Two of these, back to back across a toy robot's middle plane, house the wheel drives. Places are (x fore-aft, z above the floor); y runs outward from that plane, in mm.
- Wheel axle (0, 39): bush 7 × 3, y 11.6 to 14.6.
- Motor (10, 24), shaft outward: can 20.1 across, with upright flats 15.1 apart, front at y 13.55, nose 6.15.
- The other motor's 10 mm tail boss arrives at (−10, 24), up to y 13.75.
- Gear pins, 2 mm: (−0.6, 19.4) from y 12.9; (−8.9, 29.5) from y 14.5, loaded by up to 13 N.
- A lid closes the train at y 22.5.
- Main board: underside z 54, 2 mm screws at x ±8, y 16.2.
- Encoder board, 16 × 1, upright at x 18.2, z 24; enters sideways.
- Room: x ±22, z from 7.2.
- Indoor fluff. One mould for both sides; 200,000 a year.

Everything here has to hold its place against a neighbour, so one moulding carries all the seats. ABS is stiff enough and shrinks little. The case is a tray with 1.1 mm walls and a 1.1 mm bulkhead at y 13.55, open toward the lid.

On the bulkhead's back a shallow cradle takes the case's own motor, and a ring takes the tail of the other one. Two 4 mm posts reach across to the twin's back. Each post is met by a screw through the other case, so four screws join the pair. Because posts and screw holes mirror each other in x, the same piece turned half round fits itself.

The bush is pressed in from the gears' side against a lip. Two 2 mm dowels, 38 mm apart, stand 3 mm above the rim to set the lid, since that fixes the gear centres. A gap in the side wall lets the encoder board in. Only the pilot holes for the main board lie across the draw, and they need the one slide.

The part in build123d (millimetres):

```python
"""Gear case. One of two like halves: a tray for one gear train, with seats for both motors on its back and two posts that reach the other half."""

import math
from build123d import *

VIA = "via"  # marks a point that a curve passes through; the other points of an outline are corners
WALL = 1.5
DRAFT = 1.0
RIB_DRAFT = 0.5
COVE, FOOT = WALL / 2, 0.5  # radii inside the mouldings: between walls, and at the feet of ribs and bosses
SMALL_PILOT = 1.6
SMALL_CLEAR = 2.3
SMALL_BOSS = 4.2
AXLE_Z = 39
MODULE = 0.5
MESH_PLAY = 0.05
TEETH = ((10, 36), (12, 40), (12, 40))
CENTRES = [MODULE * sum(stage) / 2 + MESH_PLAY for stage in TEETH]
AXLE_AT, MOTOR_AT, FIRST_ANGLE = (0, AXLE_Z), (10, 24), 203.5
FIRST_AT = (MOTOR_AT[0] + CENTRES[0] * math.cos(math.radians(FIRST_ANGLE)), MOTOR_AT[1] + CENTRES[0] * math.sin(math.radians(FIRST_ANGLE)))
SECOND_ANGLE = math.atan2(AXLE_Z - FIRST_AT[1], -FIRST_AT[0]) + math.acos(math.dist(FIRST_AT, AXLE_AT) / 2 / CENTRES[1])
SECOND_AT = (FIRST_AT[0] + CENTRES[1] * math.cos(SECOND_ANGLE), FIRST_AT[1] + CENTRES[1] * math.sin(SECOND_ANGLE))
BULKHEAD, LID = (13.55, 14.65), (22.5, 23.6)
LEVELS = ((15.5, 17), (17.3, 19.1), (19.7, 22))  # faces of the three stages
GEAR_FLOAT = 0.15
CASE_INSIDE = ((19.6, 15.5), (19.6, 40), (10.2, 50.3), (-10.2, 50.3), (-20.3, 39), (-20.3, 24), (-8, 9.3), (10, 9.3), (16.2, 11))
CASE_WALL = 1.1
LID_SCREWS, TIE_SCREWS = ((18.2, 39), (-18.3, 39.8), (15.5, 12.3)), ((7.5, 44.5), (15.5, 12.3))
BOARD_Z = 54
BOARD_SCREW = (16.2, 8)
PIN_D = 2
PIN_PLAY = 0.05
PINS = ((FIRST_AT, 12.9), (SECOND_AT, 14.5))  # from this y; each lies shut in between case and lid
DOWELS = ((13.4, 45.2), (-12.3, 16.6))
DOWEL_D = 2
DOWEL_H = 3
BUSH_D = 7
BUSH_L = 3
BUSH_Y = (11.6, 32)
BUSH_LIP = 0.9
AXLE_D = 4
AXLE_BOSS_D = 9.6
MOTOR_D = 20.1
MOTOR_FLAT = 15.1
MOTOR_L = 25
MOTOR_NOSE = (6.15, 1.7)
MOTOR_TAIL = (10, 2.3)
TAIL_SEAT = MOTOR_L + MOTOR_TAIL[1] - BULKHEAD[0] + 0.15  # floor of the seat for the other motor's tail
ENCODER_BOARD_X = 18.2
ENCODER_L = 16


def box_path(u0, u1, v0, v1):
    return ((u0, v0), (u1, v0), (u1, v1), (u0, v1))


def widened(path, by):
    """The outline moved outward by so much."""
    turn = math.copysign(1, sum(a[0] * b[1] - b[0] * a[1] for a, b in zip(path, (*path[1:], path[0]))))
    out = []
    for a, p, b in zip((path[-1], *path), path, (*path[1:], path[0])):
        m, n = (Vector(q[1] - o[1], o[0] - q[0]).normalized() * turn for o, q in ((a, p), (p, b)))
        shift = (m + n) * (by / max(1 + m.dot(n), 0.4))
        out.append((p[0] + shift.X, p[1] + shift.Y, *p[2:]))
    return tuple(out)


def rounded(path, radius):
    """A polygon with round corners."""
    out = []
    for a, p, b in zip((path[-1], *path), path, (*path[1:], path[0])):
        at = Vector(*p)
        m, n = (Vector(*a) - at).normalized(), (Vector(*b) - at).normalized()
        half = math.radians(m.get_angle(n)) / 2
        s, e, v = at + m * (radius / math.tan(half)), at + n * (radius / math.tan(half)), at + (m + n).normalized() * (radius / math.sin(half) - radius)
        out += [(s.X, s.Y), (v.X, v.Y, VIA), (e.X, e.Y)]
    return tuple(out)


def runs(path):
    """The stretches of an outline, from corner to corner."""
    first = next(k for k, p in enumerate(path) if len(p) == 2)
    ring, out = (*path[first:], *path[:first + 1]), [[path[first]]]
    for p in ring[1:]:
        out[-1].append(p[:2])
        if len(p) == 2:
            out.append([p])
    return out[:-1]


def wire(path, y=0.0):
    """The outline (x, z) at that y: lines, arcs through one point, splines through several."""
    stretches = [[Vector(u, y, v) for u, v in run] for run in runs(path)]
    return Wire([Edge.make_line(*s) if len(s) == 2 else Edge.make_three_point_arc(*s) if len(s) == 3 else Edge.make_spline(s) for s in stretches])


def prism(path, y0, y1, draft=0.0):
    """The outline drawn from y0 to y1; with draft it narrows on the way."""
    if not draft:
        return Solid.extrude(Face(wire(path, y0)), (0, y1 - y0, 0))
    return Solid.make_loft([wire(path, y0), wire(widened(path, -abs(y1 - y0) * math.tan(math.radians(draft))), y1)], ruled=True)


def rod(start, way, d, length, draft=0.0):
    """A pin of diameter d at its start; with draft it narrows on the way."""
    place = Plane(start, z_dir=way)
    end = d / 2 - length * math.tan(math.radians(draft))
    return Solid.make_cone(d / 2, end, length, place) if draft else Solid.make_cylinder(d / 2, length, place)


def post(x, z, d, y0, y1, draft=0.0):
    return rod((x, y0, z), (0, y1 - y0, 0), d, abs(y1 - y0), draft)


def lead_in(x, z, d, mouth, way, size=0.3):
    """The chamfer at the mouth of a hole that runs along y, that way."""
    return post(x, z, d + 2 * size + 0.2, mouth - way * 0.1, mouth + way * (size + 0.1), 45)


def pilot(x, z, d, mouth, end):
    """The cored hole for a tapping screw."""
    return post(x, z, d + 0.06, mouth, end, RIB_DRAFT)


def off_seam(edges):
    return [e for e in edges if abs((e @ 0.5).Y) > 1e-3]


def coved(room, radius=COVE, where=lambda at: True):
    """The hollow of a moulding with those edges rounded whose middle lies there; edges on y = 0 stay sharp."""
    return room.solid().fillet(radius, [e for e in off_seam(room.edges()) if where(e @ 0.5)])


def can_path(more=0.0):
    """The 130 can's outline, flats upright."""
    r, flat_x = MOTOR_D / 2 + more, MOTOR_FLAT / 2 + more
    z = math.sqrt(r * r - flat_x * flat_x)
    return ((flat_x, -z), (flat_x, z), (0, r, VIA), (-flat_x, z), (-flat_x, -z), (0, -r, VIA))


def board_pilots(more=0.0):
    return [rod((s * BOARD_SCREW[1], BOARD_SCREW[0], BOARD_Z + 1), (0, 0, -1), SMALL_PILOT + 0.06 + more, 6.4 + more, RIB_DRAFT) for s in (1, -1)]


def bush_seat(mouth, way):
    """A bush's seat from its mouth, that way: a lead-in, the bore, and the axle's way through the lip."""
    return [post(*AXLE_AT, BUSH_D + 0.3, mouth - way * 0.1, mouth + way * 0.5, 20), post(*AXLE_AT, BUSH_D, mouth - way * 0.1, mouth + way * BUSH_L),
            post(*AXLE_AT, AXLE_D + 1, mouth, mouth + way * (BUSH_L + 2))]


def encoder_window():
    """The encoder board goes in from the side through this gap in the wall, so that its fork passes over the disc's rim."""
    return box_path(ENCODER_BOARD_X, 23, MOTOR_AT[1] - ENCODER_L / 2 - 0.1, MOTOR_AT[1] + ENCODER_L / 2 + 0.1)


(back, floor), top = BULKHEAD, LID[0]
outside = widened(CASE_INSIDE, CASE_WALL)
tie, beds = TIE_SCREWS[1], [level[0] - GEAR_FLOAT for level in LEVELS[:2]]
with BuildPart() as case:
    add(prism(rounded(widened(outside, 0.08), 2.5), back, top, RIB_DRAFT))
    add(prism(rounded(((-tie[0] - 3, tie[1] - 0.2), (-tie[0] + 0.2, tie[1] - 3), (-7, 9.6), (-18.5, 22)), 1.8), back, floor))
    add(coved(prism(rounded(widened(CASE_INSIDE, -0.07), 1.4), floor, top + 1, -RIB_DRAFT), CASE_WALL / 2, lambda at: at.Y < floor + 0.01),
        mode=Mode.SUBTRACT)
    add([post(x, z, SMALL_BOSS, top, floor - 0.5, -RIB_DRAFT) for x, z in LID_SCREWS])
    for x, z in DOWELS:
        add([post(x, z, 3.1, top, floor - 0.5, -RIB_DRAFT), post(x, z, DOWEL_D, top, top + DOWEL_H - 0.8),
             post(x, z, DOWEL_D, top + DOWEL_H - 0.8, top + DOWEL_H, 30)])
    add([post(*at, SMALL_BOSS, floor - 0.5, bed, DRAFT) for (at, _), bed in zip(PINS, beds)])
    add(post(-MOTOR_AT[0], MOTOR_AT[1], MOTOR_TAIL[0] + 2.2, floor - 0.5, floor + 0.5, DRAFT))  # over the seat of the other motor's tail
    # stops for the encoder board, blocks for the main board
    add([prism(box_path(ENCODER_BOARD_X - 1.1, 20, MOTOR_AT[1] + s * 7, MOTOR_AT[1] + s * 9.3), floor - 0.5, top, RIB_DRAFT) for s in (1, -1)])
    add([prism(box_path(s * BOARD_SCREW[1] - 2.2, s * BOARD_SCREW[1] + 2.2, 47.4, BOARD_Z + 0.03), back, 18.6, RIB_DRAFT) for s in (1, -1)])
    # on the back: bush boss, cradle of its own motor, ring for the other motor's tail, posts
    add([post(*AXLE_AT, AXLE_BOSS_D, back + 0.5, BUSH_Y[0] - BUSH_LIP, DRAFT),
         Pos(MOTOR_AT[0], 0, MOTOR_AT[1]) * prism(can_path(1.25), back + 0.5, back - 2.8, DRAFT),
         post(-MOTOR_AT[0], MOTOR_AT[1], 12.5, back + 0.5, back - 1.8, DRAFT), post(*TIE_SCREWS[0], SMALL_BOSS - 0.2, -back, back + 0.5, -RIB_DRAFT)])
    fillet(case.edges(Select.NEW), FOOT)
    add(post(*FIRST_AT, SMALL_BOSS - 0.4, back + 0.5, PINS[0][1] - 1, DRAFT))
    add(post(*tie, SMALL_BOSS - 0.2, -back, back + 0.5, -RIB_DRAFT))
    seats = [Pos(MOTOR_AT[0], 0, MOTOR_AT[1]) * prism(can_path(0.1), back, back - 5), post(-MOTOR_AT[0], MOTOR_AT[1], MOTOR_TAIL[0] + 0.2, TAIL_SEAT, back - 5)]
    holes = [coved(seat, FOOT, lambda at: at.Y > back - 0.01) for seat in seats]
    holes += [post(*MOTOR_AT, MOTOR_NOSE[0] + 0.1, 10, 16), *bush_seat(BUSH_Y[0] + BUSH_L, -1)]
    holes += [hole for (at, y), bed in zip(PINS, beds) for hole in (post(*at, PIN_D + PIN_PLAY, y - 0.1, 20), lead_in(*at, PIN_D, bed, -1))]
    holes += [pilot(x, z, SMALL_PILOT, top + 1, top - 6.5) for x, z in LID_SCREWS] + [hole for x, z in TIE_SCREWS
            for hole in (pilot(x, z, SMALL_PILOT, -back - 1, -back + 9), post(-x, z, SMALL_CLEAR, back - 1, floor + 1))]
    holes += [prism(encoder_window(), floor, top + 1, -RIB_DRAFT), *board_pilots()]
    add(holes, mode=Mode.SUBTRACT)

result = case.part
```
